We need a front closure for the rail of a wafer slide, to keep its dust in and wipes out. The datum is the middle of the housing's top front edge: x along it, y forward, z up, in mm.

- It is held only at its ends, on two end plates that reach from x 182 to 187 on each side. Their fronts lie at y 0, with M2.5 threads at x ±184.5, z 5.
- The slide moves 194 along x. Its saddle runs at y -1.5 and overhangs at z 21. Its beam runs in front, with its back at y 5 and its lower edge at z 9.5.
- A fixed bracket, x ±95, leaves room up to y 3.5 and down to z -0.5.

A wiping hand may press 2 N on the middle, and must not push the part into the saddle. Cleanroom, 20 to 25 °C. Sixty a year.

The closure has to stand in a 6.5 mm gap between two moving parts while held only at its ends. A flat strip does this: 374 x 20 x 3 mm, laser-cut from 6061 aluminium and black anodised.

Its thickness comes from the wiping hand. Over 369 mm between screws, 2 N bends it by 2 x 369³ / (48 x 69,000 x 45) = 0.7 mm, and the saddle is 1.5 mm away. At half the thickness it would bend eight times as much and touch.

In front, 3 mm leaves 2 mm to the beam and 0.5 mm to the bracket. The 20 mm height ends 1 mm under the saddle's overhang.

Pan heads stand 2.1 mm proud, more than the gap to the beam. The holes are therefore low, 5 mm above the lower edge, and the heads end 2 mm below the beam. The 2.9 mm holes are drilled, with about 1 mm of metal left to each end.

The model, in FreeCAD:

```python
"""Lower strip. The origin is the brief's datum, but y points backward here: the strip's front is at y -3."""

import FreeCAD as App
import Part
from FreeCAD import Vector

FRONT, BACK = Vector(0, -1, 0), Vector(0, 1, 0)
BOTH = (-1, 1)
CLEARANCE = 2.9  # M2.5
STRIP_T = 3

LOWER_L = 374
LOWER_H = 97
BODY_H = 77
END_T = 5

length = LOWER_L
height = LOWER_H - BODY_H

cover = Part.makeBox(length, STRIP_T, height, Vector(-length / 2, -STRIP_T, 0))

# Clearance holes for the screws into the end plates
seats = [Vector(s * (LOWER_L - END_T) / 2, -STRIP_T, 5) for s in BOTH]
holes = [Part.makeCylinder(CLEARANCE / 2, STRIP_T + 2, seat + FRONT, BACK) for seat in seats]

result = cover.cut(holes)
Part.show(result)
```
